The rail stiffens the front edge of a curved garden roof and holds its sheet between two side brackets.

- Datum: the rail's axis and mid-length.
- Sheet: polycarbonate, 5 mm thick, curved to a radius of 1,553 mm. Its edge ends 11.8 mm behind the axis and may grow 2.8 mm toward it.
- Brackets: each has a round socket of 18.3 mm, with its floor 380.5 mm from mid-length and a 1.5 mm radius in the corner. Behind the socket runs a curved groove, 7.6 mm high at its floor, for sheet and rail. The brackets' inner faces stand 354 mm from mid-length.
- One 2.9 mm thread-forming screw per end, 366 mm from mid-length, enters from the front, 20 degrees below the roof's line.
- Load: a quarter of the snow, 48 N, spread along the rail.
- Outdoors, in sun and rain.
- Quantity: 20,000 a year.

The section is constant and must both fill a round socket and grip a sheet, so it is extruded in 6063-T6, sawn and anodised.

A tube of 18 mm with a 1.4 mm wall does the bending. Over the free 708 mm, 48 N gives 48 × 708 / 8 = 4,250 N mm. The tube's modulus of 281 mm³ makes that 15 MPa, with a sag of little over 1 mm even without the lips.

Two lips, 1.1 mm thick, reach 26 mm behind the axis. Their slot starts at 9 mm, which leaves the sheet its 2.8 mm to grow and still covers 14 mm of it. The slot is 5.2 mm high and sits 0.12 mm low, because the curved sheet falls away by up to 0.2 mm inside it.

The rail is 758.6 mm long. Each end stops 1.2 mm short of the socket's floor and clears the corner radius. A 2.3 mm pilot hole through the front wall takes each screw.

The part in build123d (millimetres):

```python
"""Front rail."""

from build123d import *

BRACKET_X = 382
SHEET_T = 5
RAIL_R = 9
RAIL_END = 2.7
CAP_TILT = 20
CAP_SCREW_X = 16
SMALL_PILOT = 2.3
CUT = Mode.SUBTRACT


def rod(diameter, z0, z1, at=(0, 0)):
    return Solid.make_cylinder(diameter / 2, abs(z1 - z0), Plane((*at[:2], min(z0, z1))))


RAIL_L = 2 * (BRACKET_X - RAIL_END)
LIP = SHEET_T / 2 + 0.1  # half the slot that takes the sheet
LIP_DROP = 0.12  # sheet and groove fall away along their arc


def front_rail_section():
    with BuildSketch() as section:
        Circle(RAIL_R)
        with Locations((0, -LIP_DROP)):
            Rectangle(26, 2 * LIP + 2.2, align=(Align.MIN, Align.CENTER))
        Circle(RAIL_R - 1.4, mode=CUT)
        with Locations((RAIL_R, -LIP_DROP)):
            Rectangle(20, 2 * LIP, align=(Align.MIN, Align.CENTER), mode=CUT)
    return section.sketch


with BuildPart() as rail:
    extrude(front_rail_section(), RAIL_L / 2, both=True)
    add([Rot(0, 0, CAP_TILT) * (Plane.YZ * rod(SMALL_PILOT, -RAIL_R - 1, -RAIL_R + 3, (0, side * (BRACKET_X - CAP_SCREW_X)))) for side in (-1, 1)], mode=CUT)

result = rail.part
```
